In each small worm drive of a robot hand, something must guide the worm's lower journal and take its thrust: 664 N at rest when the hand carries a load, and about 48 N while turning at 1,500 rpm for a quarter of a second. The journal is 4.47 mm in diameter and reaches 2.7 mm below a collar of 8.15 mm, and the motor's nose stands 3.0 mm below that collar with a shim of nominally 0.2 mm on it. The part goes in through the motor's M10 × 0.5 thread, whose core is 9.5 mm, into an aluminium housing bored to suit, above which the worm's chamber is 8.5 mm wide; grease is present, and 3,000 are needed a year.

The load is high only at rest, and the running time is short. A plain bush is enough, and its friction helps a worm that must not run back. Phosphor bronze runs well on a ground steel collar, and the part is turned complete from bar.

The outside is 8.98 mm, for a 9 mm bore. That passes the 9.5 mm thread and is still wider than the 8.5 mm chamber. The fit is a slight slip, so the bush is set in retaining compound and is not pressed past the thread.

The length is 3.0 − 0.2 = 2.8 mm, and a thicker or thinner shim then sets the end play. The bore is 4.5 mm, which gives the journal 0.03 mm of play.

Outside the 0.3 mm lead-in and under the collar, the face has 31.7 mm² of contact. 664 N makes 21 MPa there, low for bronze at rest.

The part in OpenSCAD (millimetres):

```openscad
// Thrust bush. It carries the worm's journal, and on its face the worm's collar.

$fn = 96;

THRUST_D = 9;
THRUST_BORE = 4.5;
THRUST_L = 2.8;
PRESS = 0.02;
CHAMFER = 0.3;
LEAD = 0.3;

r = (THRUST_D - PRESS) / 2;
bore_r = THRUST_BORE / 2;

rotate_extrude()
    polygon([
        [bore_r, 0],
        [r, 0],
        [r, THRUST_L - CHAMFER],
        [r - CHAMFER, THRUST_L],
        [bore_r + LEAD, THRUST_L],
        [bore_r, THRUST_L - LEAD]
    ]);
```
